- Holds the lead screw's end bearing and the motor of a robot's gripper. One a year.
- Datum: the lead screw's axis, and the face toward the gears; y points to the hand plate.
- Hand plate: underside at y 31, with M4 screws at x 24 and 42, 4.5 behind the face.
- The moving jaw's tail sweeps over the bracket within x ±15.5, its underside at y 13.
- Bearing: 6 × 19 × 6, flush with the face. It takes up to 280 N along the screw, from grip and payload together. The screw is 8 mm thick behind it.
- Motor: behind the bracket with its axis at y −18, pilot 10 × 2, three M2 screws on a 15 circle. Gears run 1 mm ahead of the face.
- Gear cover: M3 screws at (±12.5, −9).

The jaw's tail blocks the straight way up to the hand plate. The bracket therefore stays low under the tail, reaching y 12 and leaving 1 mm, and climbs beside it in a post from x 19 to 47. That clears the tail by 3.5 mm.

I mill it from 9 mm thick aluminium, which holds the 6 mm bearing with a 3 mm shoulder behind it. The 280 N act 31 mm below the plate, so the post bends with 8.7 N·m. Its section of 28 × 9 mm sees about 23 MPa, and the sideways offset of 33 mm twists it with about 15 MPa more in shear. Aluminium carries both easily.

The bearing seat is 19.04 mm, with room for retaining compound. The motor's pilot is sunk 2.5 mm from behind. Its M2 heads are sunk as deep from the front, so the gears pass over them. A 4.2 mm fillet eases the inner corner of the post.

CAD program (OpenSCAD, mm):

```openscad
// Gear bracket. z = 0 is the face toward the gears, the lead screw on its axis. Its post rises to the hand plate beside the moving jaw's tail.

$fn = 96;
eps = 0.01;

LEAD_IN = 0.5;
BOND_GAP = 0.04;
SLIP = 0.1;
M2_CLEARANCE = 2.4;
M2_HEAD = 4.4;
M4_PITCH = 0.7;
BEARING_626 = [6, 19, 6];  // bore, outside, width
MOTOR_50_FLANGE_T = 7;
WRIST_DRIVE_Z = 21;
HAND_PLATE_T = 8;
LEAD_Z = -25;
GEAR_BRACKET_T = 9;
GEAR_POST_X = [19, 47];
GEAR_BRACKET_SCREW_X = [24, 42];
GEAR_MODULE = 1;
PINION_TEETH = 18;
GEAR_TEETH = 18;
GRIP_MOTOR_PILOT = 10;
GRIP_MOTOR_PCD = 15;
GRIP_MOTOR_SHAFT = 4;
GEAR_COVER_SCREWS = [[-12.5, -9], [12.5, -9]];

HAND_PLATE_TOP = WRIST_DRIVE_Z - MOTOR_50_FLANGE_T;
HAND_PLATE_Z = HAND_PLATE_TOP - HAND_PLATE_T;
GRIP_MOTOR_AT = [0, -GEAR_MODULE * (PINION_TEETH + GEAR_TEETH) / 2];
GRIP_MOTOR_SCREWS = [for (a = [30, 150, 270]) GRIP_MOTOR_AT + GRIP_MOTOR_PCD / 2 * [cos(a), sin(a)]];

GEAR_ROOM = GEAR_MODULE * (GEAR_TEETH / 2 + 1) + 0.7;
PINION_ROOM = GEAR_MODULE * (PINION_TEETH / 2 + 1) + 0.7;

seat_d = BEARING_626[1] + BOND_GAP;  // the outer ring is set in retaining compound
width = BEARING_626[2];
top = HAND_PLATE_Z - LEAD_Z;
shoulder = GEAR_ROOM + 1.3;
near = GEAR_POST_X[0];
far = GEAR_POST_X[1];

// A hole down from z = 0.
module drill(diameter, depth) {
    translate([0, 0, -depth])
        cylinder(d = diameter, h = depth + eps);
}

module drill_through(diameter) {
    drill(diameter, GEAR_BRACKET_T + eps);
}

// A bore with a lead-in.
module seat(diameter, depth) {
    drill(diameter, depth);
    translate([0, 0, -LEAD_IN])
        cylinder(r1 = diameter / 2, r2 = diameter / 2 + LEAD_IN + eps, h = LEAD_IN + eps);
}

// Blind tapped hole; the tap drill goes two pitches deeper.
module tap(m, pitch, depth) {
    drill(m, depth);
    drill(m - pitch, depth + 2 * pitch);
}

module outline() {
    // rounds the inner corner between the case and the post
    offset(r = -4.2) offset(delta = 4.2)
        union() {
            hull() {
                circle(r = shoulder);
                translate(GEAR_COVER_SCREWS[0]) circle(r = 4.5);
                translate(GRIP_MOTOR_AT) circle(r = PINION_ROOM + 1.3);
                square([far, shoulder]);
            }
            translate([near, 0]) square([far - near, top]);
        }
}

difference() {
    translate([0, 0, -GEAR_BRACKET_T])
        linear_extrude(GEAR_BRACKET_T) outline();

    // bearing
    seat(seat_d, width);
    drill_through(round(seat_d) - 5);

    // grip motor
    translate([GRIP_MOTOR_AT[0], GRIP_MOTOR_AT[1], -GEAR_BRACKET_T])
        rotate([180, 0, 0]) drill(GRIP_MOTOR_PILOT + SLIP, 2.5);
    translate(GRIP_MOTOR_AT) drill_through(GRIP_MOTOR_SHAFT + 3);
    for (p = GRIP_MOTOR_SCREWS)
        translate(p) {
            drill_through(M2_CLEARANCE);
            drill(M2_HEAD, 2.5);
        }

    // gear cover screws
    for (p = GEAR_COVER_SCREWS)
        translate(p) drill_through(3);

    // hand plate screws, in the end of the post
    for (x = GEAR_BRACKET_SCREW_X)
        translate([x, top, -GEAR_BRACKET_T / 2])
            rotate([-90, 0, 0]) tap(4, M4_PITCH, 9.5);
}
```
